Barrel for the compression springs that balance a robot's arm. It swings on two pins as the arm leans. Datum: pin axis; z along the barrel toward the arm, in mm.

- Brackets stand 154 either side of the middle. Their 40 diameter pins reach inward to 132.3, and run in bought bushes, 46 outside and 20 long.
- Front head at z 300: 256 spigot, 290 flange, sixteen M8 on 273. The springs push it with up to 34 kN.
- Springs: 240 outside, growing by 3 when pressed. Their rear plate moves between z −168 and 5, and the rod's end reaches z −214.
- Rear: 142 cover plate with two M6 on a 122 circle, and four M12 jack screws on the same circle that can catch the spring plate.
- It must lie on a bench without rolling.
- Dust and spatter; volume 10,000 a year.

The springs push on the head and the pins hold the barrel, so the wall between them works in tension. With 34 kN on a 10 mm wall of 280 mm mean diameter, that is only 4 MPa. Ductile iron, sand-cast round a core, gives the barrel, bosses and rear end in one piece.

The barrel is 290 mm across, like the head's flange. Inside it is mostly 270 mm, narrowing to 254 between the pins, where the wall is 18 mm thick. The grown spring still clears that by 5.5 mm a side.

Bosses reach 152 mm from the middle and leave 2 mm to each bracket. The bush seats are blind and 20 mm deep, so their floors lie 0.3 mm from the pins' ends and keep the barrel central. Each bush takes 17,000 / (40 × 20) = 21 MPa.

The rear closes in to z −218, just past the rod's end, with a 96 mm opening. Its thick end ring holds the jack screws' threads. Two cast feet stop the barrel from rolling. They reach 147 mm below the axis and the barrel itself 145 mm, so that it stands on both of them and its front rim. With feet that end at 124 mm, it rolls about 12° either way before one touches the bench.

The part in build123d (millimetres):

```python
"""Balancer case."""

import math
from collections import namedtuple
from functools import cache
from build123d import *

STOCK = 3  # on cast faces that are machined
LEAD_IN = 0.8
PITCH = {3: 0.5, 4: 0.7, 5: 0.8, 6: 1, 8: 1.25, 10: 1.5, 12: 1.75, 16: 2, 24: 3}


def spaced(count, first=0.0):
    return [first + 360 * k / count for k in range(count)]


BARREL_R, BARREL_BORE, BARREL_REAR, BARREL_FRONT, BARREL_BOSS = 145, 256, -218, 300, 152
BARREL_FOOT_X, BARREL_FOOT_Y, BARREL_FOOT_Z = (60, 118), -147, (-140, -100)
BUSH_D = 46
BUSH_L = 20
X, Y, Z = Vector(1, 0, 0), Vector(0, 1, 0), Vector(0, 0, 1)
ORIGIN = Location()
Bore = namedtuple("Bore", "name at d top floor rough fit", defaults=(0, False))
Holes = namedtuple("Holes", "at points d depth kind fine", defaults=("tapped", None))


def seat(at, out, across=None):
    """A place whose z axis points along out."""
    return Plane(at, x_dir=across or (Z if abs(out.X) > 0.9 else X), z_dir=out).location


def up(z):
    return Pos(0, 0, z)


def flipped(z=0.0):
    return Pos(0, 0, z) * Rot(180, 0, 0)


def polar(radius, angle):
    return radius * math.cos(math.radians(angle)), radius * math.sin(math.radians(angle))


def ring(circle, angles):
    return [polar(circle / 2, a) for a in angles]


def oblong(a0, a1, b0, b1, *radius):
    return [(a0, b0, *radius), (a1, b0, *radius), (a1, b1, *radius), (a0, b1, *radius)]


def outline(points, plane=Plane.XY):
    """A sketch through points (a, b) or (a, b, corner radius)."""
    with BuildSketch(plane) as sketch:
        Polygon(*[p[:2] for p in points], align=None)
        for a, b, radius in (p for p in points if len(p) == 3):
            fillet(sketch.vertices().sort_by_distance((a, b, 0))[0], radius)
    return sketch.sketch


def spun(points, at=ORIGIN):
    """A body of revolution through points (r, z) about the z axis of at."""
    with BuildPart() as body:
        revolve(outline(points, Plane.XZ), Axis.Z)
    return at * body.part


def rod(d, z0, z1, at=ORIGIN):
    return at * Solid.make_cylinder(d / 2, abs(z1 - z0), Plane.XY.offset(min(z0, z1)))


def slab(axis, points, start, end, draft=0.0, edge=0.0, both=False):
    """An outline across the axis, drawn in the other two coordinates at start and extruded to end; its far edge, or both, rounded."""
    plane, way = {"X": (Plane.YZ.offset(start), X), "Y": (Plane.XZ.offset(-start), Y), "Z": (Plane.XY.offset(start), Z)}[axis]
    way = way * math.copysign(1, end - start)
    face = outline(points, plane).face()
    with BuildPart() as body:
        extrude(face if face.normal_at().dot(way) > 0 else -face, abs(end - start), dir=way)
        if draft:
            walls = [f for f in body.faces() if abs(f.normal_at().dot(way)) < 0.5]
            add(body.solid().draft(walls, Plane(plane.origin, z_dir=way), draft), mode=Mode.REPLACE)
        if edge:
            ends = body.faces().sort_by(Axis((0, 0, 0), way))
            fillet(ends[-1].edges() + (ends[0].edges() if both else []), edge)
    return body.part


def boss(d, height, at, edge=3):
    """A round cast boss whose top lies on z = 0 of at."""
    return spun([(0, 0), (d / 2, 0, edge), (d / 2 + height * 0.05, -height), (0, -height)], at)


def blend(part, shape, radius):
    """Adds the shape to the part, with a fillet where they meet."""
    add(shape)
    fillet(part.edges(Select.NEW), radius)


def cut(*shapes):
    if shapes:
        add(list(shapes), mode=Mode.SUBTRACT)


def faced(name, at, d, inside=0, z=0.0):
    return Bore(name, at, d, z + STOCK + 1, z, inside)


def bore(bores):
    cut(*[rod(b.d, b.floor, b.top, b.at) for b in bores if not b.fit])
    cut(*[spun([(0, b.floor), (b.d / 2, b.floor), (b.d / 2, b.top - LEAD_IN), (b.d / 2 + LEAD_IN, b.top), (0, b.top)], b.at) for b in bores if b.fit])


def drilled(holes):
    """The drill's diameter and depth under a thread, a reamed seat or a plain hole."""
    if holes.kind == "tapped":
        pitch = holes.fine or PITCH[holes.d]
        return round(holes.d - pitch + 0.01, 1), holes.depth + 2 * pitch
    return (round(holes.d) - 0.2 if holes.d < 13 else holes.d - 0.5, holes.depth) if holes.kind == "reamed" else (holes.d, holes.depth)


def drill(*patterns):
    tools = []
    for holes in patterns:
        d, depth = drilled(holes)
        step = [(d / 2, -holes.depth), (d / 2, -depth)] if depth > holes.depth else [(d / 2, -depth)] * (d < holes.d)
        tool = spun([(0, 0.5), (holes.d / 2, 0.5), (holes.d / 2, -holes.depth), *step, (0, -depth - 0.3 * d)])
        tools += [holes.at * Pos(*p) * tool for p in holes.points]
    cut(*tools)


BARREL_BOSSES_AT = [seat((s * BARREL_BOSS, 0, 0), X * s) for s in (-1, 1)]
HEAD_SCREWS = ring(273, spaced(16, 11.25))
BARREL_BORES = [
    faced("head face", up(BARREL_FRONT), 2 * BARREL_R + 4, 246),
    Bore("head pilot", up(BARREL_FRONT), BARREL_BORE, 0, -42, 250, True),
    faced("cover face", flipped(BARREL_REAR), 164, 90),
    *[faced("trunnion boss", at, 84) for at in BARREL_BOSSES_AT],
    *[Bore("bush seat", at, BUSH_D, 0, -BUSH_L, 0, True) for at in BARREL_BOSSES_AT],
]
BARREL_HOLES = {"head": Holes(up(BARREL_FRONT), HEAD_SCREWS, 8, 21), "cover": Holes(flipped(BARREL_REAR), ring(122, (0, 180)), 6, 11), "jacks": Holes(flipped(BARREL_REAR), ring(122, spaced(4, 45)), 12, 24)}


@cache
def barrel_skin():
    with BuildPart() as barrel:
        add(spun([(0, BARREL_REAR - STOCK), (78, BARREL_REAR - STOCK), (80, BARREL_REAR + 2), (BARREL_R, BARREL_REAR + 12, 38), (BARREL_R, BARREL_FRONT + STOCK), (0, BARREL_FRONT + STOCK)], Rot(0, 0, -90)))
        for at in BARREL_BOSSES_AT:
            blend(barrel, boss(78, 25, at * up(STOCK), 1), 4)
        add([slab("Y", oblong(*(s * x for x in BARREL_FOOT_X), *BARREL_FOOT_Z, 6), -63, BARREL_FOOT_Y, 3, 3) for s in (-1, 1)])  # feet that keep it from rolling when laid down, 2 lower than the barrel
    return barrel.part


def barrel_room():
    return spun([(0, -260), (48, -260), (48, BARREL_REAR + 18), (135, BARREL_REAR + 26, 28), (135, -70), (127, -45), (127, 45), (135, 70), (135, 245), (125, 268), (125, 340), (0, 340)])


with BuildPart() as barrel:
    add(barrel_skin())
    cut(barrel_room())
    bore(BARREL_BORES)
    drill(*BARREL_HOLES.values())

result = barrel.part
```
